When a robot joint loses power, a small pin must spring up and catch a toothed wheel on the motor shaft. It slides in a bronze guide of 8 mm bore, 13 mm deep from mouth to floor. Released, its top is level with the mouth; raised, it stands 4 mm out, and the 2 mm thick wheel strikes it 2 mm above the mouth with up to 1.9 kN. A spring 4.2 mm across lifts it from the guide's floor, with only 0.15 N left at the top, in any position of the arm. A solenoid's 2 mm rod pushes it back down at its centre. No oil reaches it. 18,000 a year.

The spring is weak, so the pin has to be light, yet it takes a hammer blow. I bore it out from below, 4.5 mm wide and 9 deep. That saves about a quarter of the weight, leaving under 4 g or 0.04 N, and gives the spring its seat. The top 3.5 mm stay solid, and that is where the wheel strikes and the rod pushes.

At 12.5 mm long it clears the guide's floor by 0.5 mm when down, and keeps 8.5 mm in the guide when up. The blow bends the hollow part just inside the mouth with about 5.8 N m, which over 44 mm³ gives 130 MPa. C45 hardened to 45 HRC takes that easily and resists dents.

The outside is ground to 7.95 mm for 0.05 of play, so it slides dry. Both ends have 0.3 mm chamfers. Turning suits the shape, and blackening slows rust.

The part in OpenSCAD (millimetres):

```openscad
// Brake pin.

$fn = 96;

edge = 0.3;  // broken edge
pin = 8;
pin_play = 0.05;
pin_long = 12.5;
pin_bore = 4.5;
pin_crown = 3.5;

// Its own spring lifts it. The solenoid's rod only bears on its crown, so no side load reaches the plunger.
module brake_pin() {
    r = (pin - pin_play) / 2;
    hollow = pin_long - pin_crown;

    rotate_extrude()
        polygon([
            [pin_bore / 2, 0],
            [r - edge, 0],
            [r, edge],
            [r, pin_long - edge],
            [r - edge, pin_long],
            [0, pin_long],
            [0, hollow],
            [pin_bore / 2, hollow]
        ]);
}

brake_pin();
```
